The bow lamp of a small boat is screwed on from outside through a 5 mm plastic skin. Your part sits behind that skin and takes the screws.

All sizes are from the lamp's axis. The skin has a 49 mm hole, through which the lamp's 48 mm body reaches 15 mm inside. Four M4 screws stand on a 60 mm circle, at 45 degrees to the vertical. Their tips end 5.4 mm behind the skin's inner face. They must press a 2 mm rubber gasket down to 1.6 mm all round and keep it so through hot and cold days. The recess behind the skin is about 76 mm across, and the 4.5 mm rounding in its corner leaves a flat of about 68 mm to sit on.

Nobody can hold a nut in there once the deck is bonded on. Expect damp air and some condensation. Thirty a year.

Loose nuts are out, since the lamp must come off later from outside alone. A single ring with four threads replaces them, and it spreads the screws' pull so that the plastic doesn't creep away under four small spots.

I cut it from 8 mm aluminium 5052, then tap it M4, tumble and anodise it. It is bedded on the skin in a thin film of adhesive, so it stays put when the screws are out. The screws engage by about 5.3 mm, more than their own diameter, and their tips stay inside the plate. They are stainless and go in with marine sealant, which keeps water out of the threads; without it they could seize in the aluminium.

The bore is 49 mm, like the hole in the skin, and lets the lamp's body through. The outside is 68 mm, which just fills the flat. The recess's wall is 4 mm further out, but its rounding begins at the ring's edge, so the ring can't be made wider. There are 2 mm of metal outside each thread and 3.5 mm inside it, enough for screws that only squeeze a gasket.

The part in CadQuery (millimetres):

```python
"""Lamp ring. Takes the lamp's screws behind the skin"""

import math
import cadquery as cq


def polar(radius, angle):
    return radius * math.cos(math.radians(angle)), radius * math.sin(math.radians(angle))


def circle_of(radius, count=4, start=0):
    return [polar(radius, start + 360 * k / count) for k in range(count)]


LAMP_HOLE = 49
LAMP_BOLTS = circle_of(30, 4, 45)
BACKING_T = 8
radius = 34
thickness = BACKING_T
hole = 4

result = (
    cq.Workplane("XY")
    .circle(radius)
    .circle(LAMP_HOLE / 2)
    .pushPoints(LAMP_BOLTS)
    .circle(hole / 2)
    .extrude(thickness)
)
```
